A 100 ml glass hand syringe needs its moving piece, which must draw, seal and push the liquid with nothing but glass touching it. It slides in a borosilicate 3.3 bore of 34 ±0.003 mm with 0.005 to 0.017 mm of play; measured from the bore's floor, the corner radius is 2 mm, the zero line is at 2 mm, an undercut ends at 7 mm, the fitting bore ends at 163 mm and the finger flange's outer face is at 167 mm. The stroke is 110 mm, the thumb pushes against up to 1.4 bar, a gloved finger needs 20 mm between flange and thumb end when empty, no more than 55 mm may then stand out behind the flange, the mass limit is 140 g, and the piece is washed and steamed at 134 °C on its own; 10,000 pieces are needed a year.

The same borosilicate as the bore keeps the play constant when both are equally warm. A solid rod would weigh over 300 g, so this is a tube with 2 mm walls, about 103 g, sealed at both ends to keep wash water out. It is necked and sealed on the glass lathe, annealed, ground, stained at the reading edge, and lapped last to its own barrel at 33.989 ±0.003 mm.

The 2 mm bevel clears the bore's corner, and its rear edge meets the zero line. The face is 3 mm thick: steam at 3 bar absolute outside bends it to about 0.75 × 0.3 × 15² / 3² = 5.6 MPa.

Behind the ground body a 26 mm neck lets the grinding wheel run out and gives fingers a hold under the 38 mm disc, 23.5 mm clear of the flange. At 1.4 bar the thumb pushes 127 N. Even 16 mm off-centre, the neck sees only 0.8 + 2.4 = 3.2 MPa.

The model, in CadQuery:

```python
"""Plunger: the thumb face is at z = 0; the front face, at z = 197.5, meets the bore's floor when empty."""

import cadquery as cq

BORE = 34
PLAY = 0.011  # on the diameter; this wetted gap is the only seal
PLUNGER_D = BORE - PLAY
PLUNGER_L = 197.5
BEVEL = 2  # clears the bore's corner; its rear edge is read against the ticks
NECK_D = 26
NECK_TOP = 37.5
SHOULDER_Z = 40
BLEND_R = 2
DISC_D = 38
DISC_T = 7
DISC_R = 3
WALL = 2  # the plunger is a tube sealed at both ends
FACE_T = 3
HOLLOW = [  # half section, (r, z)
    (0, DISC_T),
    (NECK_D / 2 - WALL, DISC_T),
    (NECK_D / 2 - WALL, NECK_TOP + WALL / 2),
    (BORE / 2 - WALL, SHOULDER_Z + WALL / 2),
    (BORE / 2 - WALL, PLUNGER_L - FACE_T),
    (0, PLUNGER_L - FACE_T),
]


def rim(part, d, z):
    """The circular edge of diameter d at height z."""
    return min(part.edges("%CIRCLE").vals(), key=lambda e: abs(e.radius() - d / 2) + abs(e.Center().z - z))


# thumb disc
disc = cq.Workplane("XY").circle(DISC_D / 2).extrude(DISC_T).edges("%CIRCLE").fillet(DISC_R)

# neck, shoulder and ground body
body = (
    cq.Workplane("XZ")
    .polyline([(0, DISC_T), (NECK_D / 2, DISC_T), (NECK_D / 2, NECK_TOP), (PLUNGER_D / 2, SHOULDER_Z),
               (PLUNGER_D / 2, PLUNGER_L), (0, PLUNGER_L)])
    .close()
    .revolve(360, (0, 0, 0), (0, 1, 0))
)
plunger = disc.union(body)
plunger = plunger.newObject(
    [rim(plunger, NECK_D, DISC_T), rim(plunger, NECK_D, NECK_TOP), rim(plunger, PLUNGER_D, SHOULDER_Z)]
).fillet(BLEND_R)
plunger = plunger.faces(">Z").edges().chamfer(BEVEL)

# sealed hollow
section = cq.Sketch().polygon(HOLLOW + HOLLOW[:1]).vertices("not <X").fillet(BLEND_R)
hollow = cq.Workplane("XZ").placeSketch(section).revolve(360, (0, 0, 0), (0, 1, 0))

result = plunger.cut(hollow)
```
